This tray carries the wire feeder at the top of a welding cart.

Datum: the cart's middle, and the axis of the front hook tube.
- Below are two square tubes, 25.4 wide, at 63.5 left and right. They run from −125 to 460; both are steel, and they carry the tray.
- Three hook tubes, 19.05 across, lie crosswise on top of them at 0, 260 and 435. The tray clears or rests on these.
- The feeder stands on four rubber feet, 36 across, at 70.8 left and right, at 99 and 342. Each is held by an M6 bolt from above, which ends 8 below the tray's top. Nobody can hold a nut underneath.
- Feeder with full spool: 27 kg, of which about 11 on the front pair of feet and 16 on the rear pair.
- 200 a year.

The bolts end above the square tubes, so the tray has to stand clear of them. Both ends are folded down to a total height of 22.1. Their edges rest on the tubes, and the 3.04 sheet just touches the 19.05 hooks, which then support it in between.

The rear feet stand between hooks 175 apart. With 160 N on them the moment is 160 × 82 × 93 / 175 = 7.0 N m. Over the tray's width of 210, less two holes, that gives 24 MPa. The front feet give about the same.

Four holes of 8.7 take M6 clinch nuts, pressed in from below, so the bolts go in from above with one tool. These holes stay sharp-edged: the 0.3 edge break that the tray has elsewhere would take a third of the 0.9 depth in which the nut's shank grips the sheet, and the nut could then turn with its bolt. The width leaves 16 outside each rubber foot. The length is 545, from −90 to 455, and covers all three hooks.

S235 is cut by laser and folded twice, then welded and powder coated with the threads masked. No tool has to be made for it.

CAD program (build123d, mm):

```python
"""Feeder tray. x = 0 is the cart's middle, y = 290 the axis of the front hook tube, and z = 0 the tray's top."""

import math
from build123d import *

SHEET = 1.52
PLATE = 3.04
BOX = 25.4
EDGE_BREAK = 0.3  # on the cut edges of large pieces that a hand meets; small ones are tumbled
TRAY_W = 210
TRAY_YS = (200, 745)
TRAY_LIP = 22.1
HOOD_X = 85
SKID_X = HOOD_X - SHEET - BOX / 2
FEEDER_FOOT_YS = (389, 632)
CLINCH_NUT = (8.7, 0.9, 11, 4)
FEEDER_FEET = [(side * SKID_X, y) for side in (-1, 1) for y in FEEDER_FOOT_YS]
DOWN = (Align.CENTER, Align.CENTER, Align.MAX)
CUT = Mode.SUBTRACT


def sin(degrees):
    return math.sin(math.radians(degrees))


def cos(degrees):
    return math.cos(math.radians(degrees))


def slab(xs, ys, zs, mode=Mode.ADD):
    with Locations((sum(xs) / 2, sum(ys) / 2, sum(zs) / 2)):
        Box(abs(xs[1] - xs[0]), abs(ys[1] - ys[0]), abs(zs[1] - zs[0]), mode=mode)


def mouths(spots, on):
    return [on * (spot if isinstance(spot, Location) else Pos(*spot)) for spot in spots]


def bored(spots, d, depth, on=Location()):
    """Flat-bottomed or through holes, down from each spot."""
    with Locations(*mouths(spots, on)):
        Cylinder(d / 2, depth, align=DOWN, mode=CUT)


def flange(a, b, out, side, length, t, angle=90):
    """Folds a flange onto the sheet's edge from a to b, which lies on the face toward side; the inner radius is t, and length is the straight leg."""
    a, b, out, side = Vector(a), Vector(b), Vector(out).normalized(), Vector(side).normalized()
    centre, leg = a + side * t, (out * cos(angle) + side * sin(angle)) * length
    inner, outer = ([centre + (out * sin(turn) - side * cos(turn)) * r for turn in (0, angle / 2, angle)] for r in (t, 2 * t))
    straight = Wire.make_polygon([inner[2], inner[2] + leg, outer[2] + leg, outer[2]], close=False).edges()
    section = Wire([Edge.make_three_point_arc(*inner), *straight, Edge.make_three_point_arc(*outer), Edge.make_line(outer[0], inner[0])])
    extrude(Face(section), (b - a).length, (b - a).normalized())


def break_edges(sheet, t, width):
    """Breaks the edges between a sheet's two sides and its cut faces, except in relief slits; a width of 0 leaves them as the laser cuts them."""
    cut = [face for face in sheet.faces() if 2 * face.area < 1.01 * t * sum(edge.length for edge in face.edges())]
    sides = {edge for face in sheet.faces() if face not in cut for edge in face.edges()}
    reached = [face for face in cut if face.geom_type != GeomType.PLANE or face.area > 2 * t * t]
    if width:
        chamfer(ShapeList(edge for face in reached for edge in face.edges() if edge in sides).sort_by(SortBy.LENGTH, reverse=True), width)


edge_break = EDGE_BREAK

x, front, rear = TRAY_W / 2, TRAY_YS[0] + 2 * PLATE, TRAY_YS[1] - 2 * PLATE
with BuildPart() as tray:
    slab((-x, x), (front, rear), (-PLATE, 0))
    for y, way in ((front, -1), (rear, 1)):
        flange((-x, y, -PLATE), (x, y, -PLATE), (0, way, 0), (0, 0, -1), TRAY_LIP - 2 * PLATE, PLATE)
    break_edges(tray, PLATE, edge_break)
    bored([(*p, 0) for p in FEEDER_FEET], CLINCH_NUT[0], PLATE)  # after the edge break: the clinch nuts need sharp-edged holes

result = tray.part
```
